This pinion takes the drive off a tiny motor at 17,000 rpm and up to 0.49 N mm, in damp air. It sits on a 0.7 mm steel shaft whose last 1.1 mm carries a knurl 0.9 mm long, of 12 ridges, 0.78 mm across, and turns an acetal wheel of 31 teeth, module 0.15 and 25 degree pressure angle, with a tip radius of 2.43 mm and a face of 0.8 mm, at 3.15 mm centres. That mesh should reduce by about 2.8, the wheel is lowered into it along the shaft during assembly, and 500,000 are needed a year.

Eleven teeth against 31 give 2.82:1. The tooth force is only 0.49 / 0.825 = 0.6 N, so strength doesn't choose the material. Nylon does well here because the fastest mesh then runs two unlike plastics. It swells in damp air, but 1% of a 1.03 mm tip radius is 0.01 mm.

The bore is 0.69 mm, slightly tight on the shaft, and the knurl's ridges bite into it to carry the torque. A profile shift of 0.4 modules thickens the teeth and leaves a rim of 0.33 mm round the bore for that press.

At 1.1 mm long, the pinion overlaps the wheel's face by 0.15 mm at each end, so small errors in height don't narrow the mesh. The upper tooth ends are chamfered, to let the wheel in. It is moulded through one pin gate in the lower face, behind a tooth.

CAD program (build123d, mm):

```python
"""Motor pinion."""

import math
from build123d import *

LEAD_IN = 0.1
MESHES = [(0.15, 11, 31, 0.4), (0.15, 10, 45, 0.4), (0.25, 9, 26, 0.6), (0.25, 10, 25, 0.55), (0.3, 9, 20, 0.45)]
CENTRES = [3.15, 4.15, 4.5, 4.5, 4.5]  # one mould insert forms the seats of all four axes, and holds these to 0.02
CENTRE_PLAY = 0.02  # by which each pair stands further apart than its tight mesh
PRESSURE_ANGLE = 25  # for broad roots
PINION_ADDENDA, WHEEL_ADDENDA, ROOT_CLEARANCE = [0.95, 0.92, 0.85, 0.9, 0.85], [1.2, 1.25, 1.1, 1.05, 1.12], 0.2
GEAR_GAP = 0.15


def involute(angle):
    return math.tan(angle) - angle


def wheel_shift(mesh):
    """The profile shift at which that wheel would mesh without backlash, CENTRE_PLAY nearer to its pinion."""
    module, small, large, shift = MESHES[mesh]
    alpha, mean = math.radians(PRESSURE_ANGLE), (small + large) / 2
    working = math.acos(module * mean * math.cos(alpha) / (CENTRES[mesh] - CENTRE_PLAY))
    return mean * (involute(working) - involute(alpha)) / math.tan(alpha) - shift


PINION_TIPS = [module * (teeth / 2 + shift + PINION_ADDENDA[mesh]) for mesh, (module, teeth, _, shift) in enumerate(MESHES)]
WHEEL_TIPS = [module * (teeth / 2 + wheel_shift(mesh) + WHEEL_ADDENDA[mesh]) for mesh, (module, _, teeth, _) in enumerate(MESHES)]
FACE_WIDTHS = [0.8, 0.7, 0.9, 1.85, 3.4]
PINION_LENGTH = FACE_WIDTHS[0] + 2 * GEAR_GAP
MOTOR_SHAFT_D = 0.7
PINION_PRESS = 0.01


def level(z):
    return Plane.XY.offset(z)


def toothed(module, teeth, shift, tip, working, tooth_at):
    """An involute spur outline between the radii working and tip, with rounded roots, and the middle of one tooth at the angle tooth_at."""
    alpha = math.radians(PRESSURE_ANGLE)
    base = module * teeth / 2 * math.cos(alpha)
    root, start = working - ROOT_CLEARANCE * module, max(base, working)

    def half_tooth(r):
        thickness = math.pi / 2 + 2 * shift * math.tan(alpha)
        return math.degrees(thickness / teeth + involute(alpha) - involute(math.acos(min(base / r, 1))))

    def point(r, angle):
        return r * math.cos(math.radians(angle)), r * math.sin(math.radians(angle))

    pitch = 360 / teeth
    with BuildLine() as tooth:
        for side in (-1, 1):
            ThreePointArc(*[point(r, side * half_tooth(r)) for r in (start, (start + tip) / 2, tip)])
            if start > working:
                Line(*[point(r, side * half_tooth(r)) for r in (working, start)])
        ThreePointArc(*[point(tip, side * half_tooth(tip)) for side in (-1, 0, 1)])
        ThreePointArc(point(working, half_tooth(working)), point(root, pitch / 2), point(working, pitch - half_tooth(working)))
    return Face(Wire([edge.rotate(Axis.Z, tooth_at + k * pitch) for k in range(teeth) for edge in tooth.edges()]))


def pinion(mesh, facing):
    """The pinion of that mesh, with a tooth toward its wheel."""
    module, teeth, _, shift = MESHES[mesh]
    return toothed(module, teeth, shift, PINION_TIPS[mesh], CENTRES[mesh] - CENTRE_PLAY - WHEEL_TIPS[mesh], facing)


def tooth_chamfer(mesh, tip, z, side):
    """The ring that takes the corners off those teeth where they end at height z, facing up (side 1) or down (-1)."""
    module = MESHES[mesh][0]
    with BuildPart() as ring:
        with BuildSketch(Plane.XZ):
            Polygon((tip - module, z), (tip + module, z - side * module), (tip + module, z), align=None)
        revolve(axis=Axis.Z)
    return ring.part


def bore(d, depth, lead_in=LEAD_IN, slope=0):
    """The room of a hole that rises from z = 0, with a lead-in at its mouth; d holds at the mouth, and slope is its draft."""
    with BuildPart() as hole:
        with BuildSketch(Plane.XZ):
            Polygon((0, 0), (d / 2 + lead_in, 0), (d / 2, lead_in), (d / 2 - slope * (depth - lead_in), depth), (0, depth), align=None)
        revolve(axis=Axis.Z)
    return hole.part


layers = [(pinion(0, 0), PINION_LENGTH)]
bore_d = MOTOR_SHAFT_D - PINION_PRESS
lead_in = LEAD_IN / 2
chamfered = tooth_chamfer(0, PINION_TIPS[0], PINION_LENGTH, 1)
wells = None

with BuildPart() as gear:
    z = 0
    for outline, top in layers:
        with BuildSketch(level(z)):
            add(outline)
        extrude(amount=top - z)
        z = top
    add(bore(bore_d, z, lead_in), mode=Mode.SUBTRACT)
    add(chamfered, mode=Mode.SUBTRACT)
    if wells:
        add(wells, mode=Mode.SUBTRACT)

result = gear.part
```
